A conductor is wanted for 60 A rms at 13.56 MHz, from the end of a vacuum capacitor to an output stud. The datum is the capacitor's horizontal axis at its rear end face, which has four M5 threads on a 34 mm square; the upper two screws also clamp an insulating block behind the conductor. The stud's flat top, with an M6 thread, faces up 113.8 mm below the axis, 58.5 mm forward of the end face and 82.5 mm to the right. A coil at several kilovolts fills the space from 40 mm to the right onward, between 9 mm above and 89 mm below the axis; its near end, 46.5 mm to the right and 79 mm forward, hangs to 100 mm below. Both must be kept well clear. Fan air passes; 400 a year.

The direct way to the stud would run through the coil, so the strap drops straight down beside it and then crosses underneath. The drop stays about 25 mm from the coil's space and the pad above it 15 mm. The crossing runs 23 mm below the winding and about 17 mm from its hanging end.

Current at this frequency uses only a skin of some 18 micrometres, so width matters and thickness does not. I choose copper ETP, 1.52 mm thick and 30 mm wide, silver plated. Over about 215 mm that would be near 3.3 milliohm if both faces shared the current evenly. It crowds to the edges, so I count on about 5 milliohm, or 18 W at 60 A, which the moving air can take: 0.013 m² at some 30 W/m²K runs about 46 K warmer than the air.

The top is a 50 mm square pad with four 5.5 mm holes. One bend turns the foot forward, and a slanting arm with a round end and a 6.6 mm hole reaches the stud.

The blank is laser cut, bent once and tumbled, because sharp edges invite corona.

The part in OpenSCAD (millimetres):

```openscad
// Output strap. Drops beside the coil, and runs under it to the stud.
// Origin on the capacitor's axis at the strap's rear face, 1.52 mm behind the capacitor's end face; x right, y up, z forward.

$fn = 96;

T = 1.9;  // the sheet that the stud's insulator stands on
CLEAR = [[2.5, 2.9], [3, 3.4], [4, 4.5], [5, 5.5], [6, 6.6]];
TUNE_X = 77.5;
AXIS_Z = 145;
CAP_L = 80;
CAP_HOLES = 34;
CAP_NOSE = 18;  // at the capacitor's front end only, but its straps share one pad
STRAP_Y = 172;
STRAP_T = 1.52;
PAD = 50;
CAP_Y = STRAP_Y + STRAP_T;
CAP_END = CAP_Y + CAP_L;
OUTPUT = [160, 195];
OUTPUT_W = 30;
CUP_H = 29;
CUP_ROOF = 14;
STUD_SHANK = CUP_ROOF + 0.3;  // stands proud, so that the strap bears on metal
STUD_Z = T + CUP_H - CUP_ROOF;
eps = 0.01;

function arc(centre, radius, from, to, steps = 24) =
    [for (i = [0 : steps])
        let (a = from + (to - from) * i / steps)
        centre + radius * [cos(a), sin(a)]];

// A flange that folds up from the sheet, with its bend along x and its foot towards +y.
module fold(width, height, t) {
    foot = 2 * t + 1;
    rotate([90, 0, 90])
        linear_extrude(width, center = true)
            polygon(concat(
                arc([2 * t, 2 * t], 2 * t, 180, 270),
                [[foot, 0], [foot, t]],
                arc([2 * t, 2 * t], t, 270, 180),
                [[t, height], [0, height]]
            ));
}

module capacitor_pad() {
    radius = (PAD - CAP_HOLES) / 2;
    offset(r = radius)
        square(PAD - 2 * radius, center = true);
}

module capacitor_holes() {
    circle(CAP_NOSE / 2 + 1);
    for (x = [-1, 1], y = [-1, 1])
        translate([x, y] * CAP_HOLES / 2)
            circle(lookup(5, CLEAR) / 2);
}

module strap_arm(start, end, width) {
    hull()
        for (p = [start, end])
            translate(p)
                circle(width / 2);
}

low = STUD_Z + STUD_SHANK - AXIS_Z;
half = OUTPUT_W / 2;
stud = [OUTPUT[0] - TUNE_X, CAP_END + STRAP_T - OUTPUT[1]];

union() {
    // capacitor pad and drop, down to the bend
    difference() {
        linear_extrude(STRAP_T)
            union() {
                translate([-half, low + 2 * STRAP_T])
                    square([OUTPUT_W, -low - 2 * STRAP_T]);
                capacitor_pad();
            }
        translate([0, 0, -eps])
            linear_extrude(STRAP_T + 2 * eps)
                capacitor_holes();
    }

    translate([0, low, 0]) {
        fold(OUTPUT_W, OUTPUT_W, STRAP_T);

        // arm to the stud
        rotate([90, 0, 0])
            translate([0, 0, -STRAP_T])
                linear_extrude(STRAP_T)
                    difference() {
                        strap_arm([0, OUTPUT_W], stud, OUTPUT_W);
                        translate(stud)
                            circle(lookup(6, CLEAR) / 2);
                    }
    }
}
```
